- One of two plates that tie an electric cylinder to the tilting steel deck of a patient table.
- Datum: the axis of the cylinder's upper pin, 28 mm under the deck. The deck is 12 mm S355 plate.
- The pin is 24.96 mm in diameter. The cylinder's eye between the plates is 30 mm wide and 48 mm across, and turns on the pin by up to 20° each way.
- From 40 mm below the pin the cylinder's rod is 35 mm thick, too thick to pass between the plates.
- Each plate's inner face lies 15.5 mm from the eye's middle. The pin ends 30.5 mm from the middle, where a 36 mm cap closes it.
- The cylinder pushes or pulls with up to 20 kN, half on each plate.
- The two pin holes must line up.
- Indoors, covered. 400 a year.

Ten kilonewtons is modest for steel, so the pin's length sets the thickness: 30.5 − 15.5 = 15 mm. The pin then bears with 10,000 / (25 × 15) = 27 MPa, and the 46 mm of plate beside the hole carries about 15 MPa.

The plate widens upward to 84 mm at the deck, which gives the weld length where the load enters. Below the pin, 19.5 mm of metal takes the pull, and 25 mm radii round off the lower corners. With the eye turned by 20°, the plate reaches 34.4 mm from the pin toward the thick part of the rod, which starts at 40 mm, so 5.6 mm stay clear.

It is S355 like the deck, so the two weld without trouble. The profile is laser-cut. The 25 mm hole is reamed only after welding, through both plates in one pass, because weld heat would pull finished holes out of line.

The part in build123d (millimetres):

```python
"""Rod lug. z counts up from the floor: the pin's axis lies at x = 0, z = 722, and the deck's underside at z = 750. The plate's faces lie at y = 0 and y = 15."""

import math
from dataclasses import dataclass
from build123d import *

Y = Vector(0, 1, 0)
CUT = Mode.SUBTRACT
LIFT_THICK = 15
PIVOT = (-300, 722)
PIN_D = 25
DECK_Z = (750, 762)


@dataclass(frozen=True)
class Bore:
    """A drilled hole; tap is its thread, sink its countersink, and through says that it ends in the open."""

    at: Vector
    along: Vector
    d: float
    depth: float
    tap: bool = False
    sink: float = 0
    through: bool = True
    ream: bool = False
    fine: float = 0  # the pitch of a fine thread

    def solid(self):
        lead = 0 if self.sink else 0.6
        hole = Solid.make_cylinder(self.d / 2, self.depth + lead + 0.6 * self.through, Plane(self.at - self.along * lead, z_dir=self.along))
        return hole.fuse(Solid.make_cone(self.sink / 2, 1, self.sink / 2 - 1, Plane(self.at, z_dir=self.along))) if self.sink else hole


@dataclass(frozen=True)
class Pocket:
    """All that lies above a floor, up to a height, is milled away."""

    name: str
    floor: Face
    up: Vector
    high: float

    def solid(self):
        return Solid.extrude(self.floor, self.up * self.high)


def side(y):
    """The plane of a side view, with x and z."""
    return Plane.XZ.offset(-y)


def path(corners, closed=False):
    """Lines through (point, radius) corners, with each corner rounded."""
    ends, count = [], len(corners)
    for k, (p, r) in enumerate(corners):
        if not r:
            ends.append((p, None, p))
            continue
        a, b = (corners[k - 1][0] - p).normalized(), (corners[(k + 1) % count][0] - p).normalized()
        half = math.acos(a.dot(b)) / 2
        ends.append((p + a * (r / math.tan(half)), p + (a + b).normalized() * (r / math.sin(half) - r), p + b * (r / math.tan(half))))
    edges = []
    for k, (a, middle, b) in enumerate(ends):
        if middle is not None:
            edges.append(Edge.make_three_point_arc(a, middle, b))
        if (closed or k < count - 1) and (ends[(k + 1) % count][0] - b).length > 1e-6:
            edges.append(Edge.make_line(b, ends[(k + 1) % count][0]))
    return Wire(edges)


def outline(corners):
    """A face from corners (x, y) or (x, y, radius)."""
    if sum(a[0] * b[1] - b[0] * a[1] for a, b in zip(corners, [*corners[1:], corners[0]])) < 0:
        corners = corners[::-1]
    corners = [(Vector(*c[:2]), c[2] if len(c) > 2 else 0) for c in corners]
    face = Face(path(corners, closed=True))
    face.corners = corners
    return face


def prism(face, y0, y1, mode=Mode.ADD):
    """A side view, extruded from y0 to y1."""
    extrude(side(min(y0, y1)) * face, abs(y1 - y0), dir=Y, mode=mode)


def flat(items):
    return [x for item in items for x in (flat(item) if isinstance(item, (list, tuple)) else [item])]


def machined(part, *cuts, room=None):
    """Takes holes and pockets out of a part. The piece keeps its blank, its cuts and the room of its core or tool."""
    blank, cuts = part.part, flat(cuts)
    for kind in (Pocket, Bore):
        if tools := [c.solid() for c in cuts if isinstance(c, kind)]:
            add(tools, mode=CUT)
    piece = Part(part.part.solids())
    piece.blank, piece.cuts, piece.room = blank, cuts, room
    return piece


def make_lug(shape, z):
    """One of two plates that hold a pin close beside the cylinder's eye."""
    with BuildPart() as part:
        prism(shape, 0, LIFT_THICK)
        return machined(part, Bore(Vector(0, 0, z), Y, PIN_D, LIFT_THICK, ream=True))


result = make_lug(outline([(-42, DECK_Z[0]), (-28, PIVOT[1] - 32, 25), (28, PIVOT[1] - 32, 25), (42, DECK_Z[0])]), PIVOT[1])
```
